Everything that turns in a servo motor sits on this part. Millimetres, z rearward from the mounting face.
- Customer's end, z -23 to 0: 11 k6, key 4 x 4 x 18 set back 2.5, 12.5 over the key, M4 end thread.
- Front bearing: bore 17, z 7 to 19; shim 0.3 and circlip 1 in front.
- Rotor sheets: bore 18.06, z 30.5 to 66.5, with a tongue 3.94 wide reaching in to radius 7.9. Pressed plates, bore 17.95, 2 thick, at both ends; both go on hot, from behind.
- Brake hub: bore 15, z 76.5 to 90.5, key 5 x 5 x 10; shims 0.5 on both sides, circlip 1 behind.
- Rear bearing: bore 12, z 113.5 to 121.5.
- Encoder: bore 8, seated at z 132, M4 bolt.
- Load: 660 N across z -11.5, 132 N axial, 4 Nm; 8,000 rpm.
- 20,000 a year.

The shaft is turned from C45 bar, then ground between centres, so that all seats share one axis. A 21 mm collar behind the front bearing is the thickest place. From there the diameters step down both ways, and each part slides on from its own end without scraping another's seat.

The weakest place is the shoulder of the 11 mm end: 660 x 11.5 / 131 = 58 MPa in bending. A fillet of R0.6 eases it, and C45 has ample reserve.

The rotor's keyway is 4 mm wide and 1.2 mm deep. It runs out at the step to the 15 mm seat, so the sheets' tongues can enter from behind. Between brake and rear bearing the shaft thins to 14.2 mm. Circlip grooves are 1.1 mm wide; the shims take up the play they leave. Both end threads begin in 60° centres, which the grinder uses too.

The part in CadQuery (millimetres):

```python
"""Shaft."""

import math
import cadquery as cq

lead_in = 0.5
front_bore = 17
front_w = 12
front_z = 7
front_end = front_z + front_w
sheets = 72
sheet_t = 0.5
stack = sheets * sheet_t
stack_z = 30.5
stack_end = stack_z + stack
plate_t = 2
tongue_w = 4
tongue_h = 1.2
shaft_d, shaft_out, end_thread, centre_d = 11, 23, 14, 5.5
shoulder_r = 0.6  # DIN 748, at the root of the shaft end
key_w, key_l, key_back, key_depth = 4, 18, 2.5, 2.5
key_z = -shaft_out + key_back + key_l / 2
collar_d, core_d, spacer_d, hub_d, waist_d, tail_d, stub_d = 21, 18, 17.2, 15, 14.2, 11, 8
bearing_fit, key_fit = 0.01, 0.02  # k6 and P9
end_d = shaft_d + bearing_fit
hub_z, hub_end, hub_key_w, hub_key_l, hub_key_depth = 76.5, 90.5, 5, 10, 3
hub_key_z = (hub_z + hub_end) / 2
shim_t = 0.5
shim_z = hub_z - shim_t
front_shim_t = 0.3
stub_z, stub_end, stub_thread = 132, 144, 10
clip_t, clip_groove_w, front_groove_d, hub_groove_d = 1, 1.1, 16.2, 14.3  # DIN 471
rear_bore = 12
rear_w = 8
rear_z = 113.5
wave_z = rear_z + rear_w
metric = {2: (0.4, 1.6, 2.4), 2.5: (0.45, 2.05, 2.9), 3: (0.5, 2.5, 3.4), 4: (0.7, 3.3, 4.5)}


def tan(degrees):
    return math.tan(math.radians(degrees))


def turned(points):
    """(radius, z) corners, revolved about Z."""
    return cq.Workplane("XZ").polyline(points).close().revolve(360, (0, 0, 0), (0, 1, 0))


def drill_depth(d, thread):
    return thread + 2 * metric[d][0]


def tapped_hole(d, thread, point=140):
    """A blind thread from z = 0 downward, with its tap drill's run-on and point."""
    r, deep = metric[d][1] / 2, drill_depth(d, thread)
    return turned([(0, 0), (d / 2, 0), (d / 2, -thread), (r, -thread), (r, -deep), (0, -deep - r * tan(90 - point / 2))])


shaft_steps = [(end_d, -shaft_out, 0), (front_bore + bearing_fit, 0, front_end), (collar_d, front_end, stack_z - plate_t), (core_d, stack_z - plate_t, stack_end + plate_t + 1),
               (spacer_d, stack_end + plate_t + 1, shim_z), (hub_d, shim_z, hub_end + 4), (waist_d, hub_end + 4, rear_z), (rear_bore + bearing_fit, rear_z, wave_z + 1),
               (tail_d, wave_z + 1, stub_z), (stub_d - 0.02, stub_z, stub_end)]
keyways = [(key_z, key_l, key_w - key_fit, shaft_d - key_depth - end_d / 2), (hub_key_z, hub_key_l, hub_key_w - key_fit, hub_d / 2 - hub_key_depth),
           ((stack_z + shim_z) / 2, shim_z - stack_z + tongue_w, tongue_w, core_d / 2 - tongue_h)]
front_clip_z, hub_clip_z = front_z - front_shim_t - clip_t, hub_end + shim_t
clip_grooves = [(front_groove_d, front_clip_z), (hub_groove_d, hub_clip_z + clip_t - clip_groove_w)]


def shaft_contour(steps):
    """(radius, z) from end to end; each step has a lead-in on the side where the shaft gets thinner."""
    points, sizes = [], [0, *(d for d, _, _ in steps), 0]
    for (d, start, end), before, after in zip(steps, sizes, sizes[2:]):
        first, last = (lead_in if d - other > 2.5 else 0.2 for other in (before, after))
        points += [(d / 2 - first, start), (d / 2, start + lead_in)] if before < d else [(d / 2, start)]
        points += [(d / 2, end - lead_in), (d / 2 - last, end)] if after < d else [(d / 2, end)]
    return points


shaft = turned([(0, -shaft_out), *shaft_contour(shaft_steps), (0, stub_end)])
root = cq.selectors.BoxSelector((-end_d / 2 - 0.5, -end_d / 2 - 0.5, -0.1), (end_d / 2 + 0.5, end_d / 2 + 0.5, 0.1), boundingbox=True)
shaft = shaft.edges(root).fillet(shoulder_r)

for d, z in clip_grooves:
    shaft = shaft.cut(turned([(d / 2, z), (d, z), (d, z + clip_groove_w), (d / 2, z + clip_groove_w)]))

for z, long, wide, floor in keyways:
    shaft = shaft.cut(cq.Workplane("XZ", origin=(0, floor, z)).slot2D(long, wide, 90).extrude(-wide))

centre = turned([(0, 0), (centre_d / 2, 0), (0, -centre_d / 2 / tan(30))])
end_hole = tapped_hole(4, end_thread).union(centre).rotate((0, 0, 0), (1, 0, 0), 180)
stub_hole = tapped_hole(4, stub_thread).union(centre)
shaft = shaft.cut(end_hole.translate((0, 0, -shaft_out))).cut(stub_hole.translate((0, 0, stub_end)))

result = shaft
```
